- Clamps a loaded carrier plate sideways and downward into its seat on a wire saw's table. The operator tightens and frees it from above at every load.
- Datum: foot of the upright shoulder at the seat's outer side; x toward the plate, z up from the seat floor.
- The shoulder is 14 mm high. Facing it is the plate's bevel, at 60° to the floor: x = 43 mm at z = 2, x = 50 mm at z = 14. The plate is 220 mm long and 234 mm wide at its foot.
- The seat floor has two M12 threads at x = 24 mm, 70 mm to each side of the plate's middle.
- Plates vary a little in width and must still be gripped.
- Load: 44 wires at up to 40 N can drag the block along x with at most 1.8 kN, up to 225 mm above the seat floor.
- Coolant and abrasive sludge, 20 to 25 °C.
- One for each of two mirrored seats: 80 a year.

Drag high on the block tries to tip the plate out of its seat. With the weight ignored, the wedge must hold down 1.8 x 225 / 230 = 1.8 kN. When the drag points toward the wedge, the bevel adds 1.8 / tan 60° = 1.0 kN.

- **Shape:** a bar 200 mm long with an upright back against the shoulder and a 60° nose that overhangs the plate's bevel. Drawn down, it presses the plate on to the seat and across it at once.
- **Clearance below:** it is 12 mm thick and hangs 2 mm above the floor. Going down by those 2 mm takes up 2 / tan 60° = 1.2 mm of plate width. A wedge of full height would land on the floor and leave a narrow plate loose.
- **Screws:** two 13.5 mm holes for M12, 140 mm apart, reached from above. Levering on the shoulder at most doubles their pull, to 2.8 kN each, or 2,800 / 84 = 33 MPa.
- **Both seats:** the two ends are alike, so the same piece turned round serves the mirrored seat.

It is milled from 420 stainless steel, for the coolant, and ground.

CAD program (OpenSCAD, mm):

```openscad
// Wedge. The origin lies on the seat floor, midway between the two screws and 24 mm from the shoulder's foot.
// Here x points away from the plate, against the brief's x; z is up.

$fn = 96;

PLATE_X = 130;
DOVETAIL_ANGLE = 60;
DOVETAIL_H = 14;
DOVETAIL_W = DOVETAIL_H / tan(DOVETAIL_ANGLE);
WORK = 220;
WEDGE_X = 266;
WEDGE_BACK = 24;
WEDGE_LIFT = 2;
WEDGE_LENGTH = 200;
WEDGE_SCREWS = [[0, -70], [0, 70]];
CLEAR_12 = 13.5;
eps = 0.01;

nose = PLATE_X + WORK / 2 - WEDGE_X;

// it hangs clear of the seat, and is drawn down between the plate's bevel and the table's shoulder
module wedge() {
    difference() {
        rotate([90, 0, 0])
            linear_extrude(WEDGE_LENGTH, center = true)
                polygon([
                    [nose, DOVETAIL_H],
                    [nose + DOVETAIL_W * (1 - WEDGE_LIFT / DOVETAIL_H), WEDGE_LIFT],
                    [WEDGE_BACK, WEDGE_LIFT],
                    [WEDGE_BACK, DOVETAIL_H]
                ]);
        for (at = WEDGE_SCREWS)
            translate(at)
                cylinder(d = CLEAR_12, h = DOVETAIL_H + eps);
    }
}

wedge();
```
